A small compression spring keeps a docking hook shut. Its fixed end needs a seat on the wall of the docking lane, 40 pieces a year.

Coordinates: the wall's lane-side face is x = 0 with the lane at positive x, the wall's lower edge is z = 0, and the spring's axis is y = 0. The wall is 5 mm steel with two 4.5 mm holes at y = ±5, z = 7; screws can come only from its far side.

The spring is 11 mm in diameter and lies along x at z = -8, below the wall's edge. Its end must rest at x = 11. It pushes with 15 N when the hook is shut and about 37 N when it is open.

A shock absorber 14 mm in diameter runs along y, past the seat, with its axis at x = 19, z = 12. Keep 1.5 mm from it. This is a cleanroom machine, and the spring works at every docking.

The spring's line lies below the wall and the absorber lies beside it, so the seat becomes a block that hangs down past the wall's edge and is cut back at the top.

It is 20 mm wide and reaches from z = -17 to 18. The lower part stands 14 mm out from the wall and has a pocket 11.5 mm in diameter and 3 mm deep, which puts the spring's end at x = 11 and keeps it centred. Above z = 3 the block is only 10 mm deep, which leaves 2 mm to the absorber beside and below it.

The spring's push tips the block about the wall's edge, so the two M4 screws share 37 x 8 / 7 = 42 N. Threads in plastic carry that easily. I therefore mill it from acetal, on which the moving spring end grinds off no metal. A mould would never pay at 40 a year.

CAD program (OpenSCAD, mm):

```openscad
// Spring seat.
//
// Here x = 0 is the middle of the lane, so the wall's lane-side face lies at x = -19; y and z are as in the brief.

$fn = 96;
eps = 0.01;

LANE = 19;
PRONG_LOW = 90;
HOOK_GAP = 2;
LATCH_Z = PRONG_LOW - HOOK_GAP;  // a level 2 below the wall's edge
WEB_SCREW_Z = 7;                 // the screws' height above that edge
DAMPER_D = 14;
SEAT_SCREWS = [for (y = [5, -5]) [y, WEB_SCREW_Z]];
LATCH_SPRING_X = -8;
LATCH_SPRING_D = 11;
ROPE_Z = LATCH_Z - 6;

face = LATCH_SPRING_X + 3;

// Places a (y, z) profile at x.
module side_view(x) {
    translate([x, 0, 0]) rotate([90, 0, 90]) children();
}

module block(xs, ys, zs) {
    translate([xs[0], ys[0], zs[0]])
        cube([xs[1] - xs[0], ys[1] - ys[0], zs[1] - zs[0]]);
}

module rounded(us, vs, r) {
    offset(r = r) offset(delta = -r)
        translate([us[0], vs[0]]) square([us[1] - us[0], vs[1] - vs[0]]);
}

// Cutter for a hole that opens at point and runs towards -x.
module drilled(point, d, depth) {
    translate(point + [eps, 0, 0]) rotate([0, -90, 0])
        cylinder(d = d, h = depth + eps);
}

module seat() {
    difference() {
        side_view(-LANE)
            linear_extrude(LANE + face) rounded([-10, 10], [-17, 18], 3);

        // clears the shock absorber
        block([-DAMPER_D / 2 - 2, face + eps], [-10 - eps, 10 + eps], [3, 18 + eps]);

        drilled([face, 0, ROPE_Z - PRONG_LOW], LATCH_SPRING_D + 0.5, 3);

        for (p = SEAT_SCREWS)
            drilled([face, p[0], p[1]], 4, LANE + face + eps);
    }
}

seat();
```
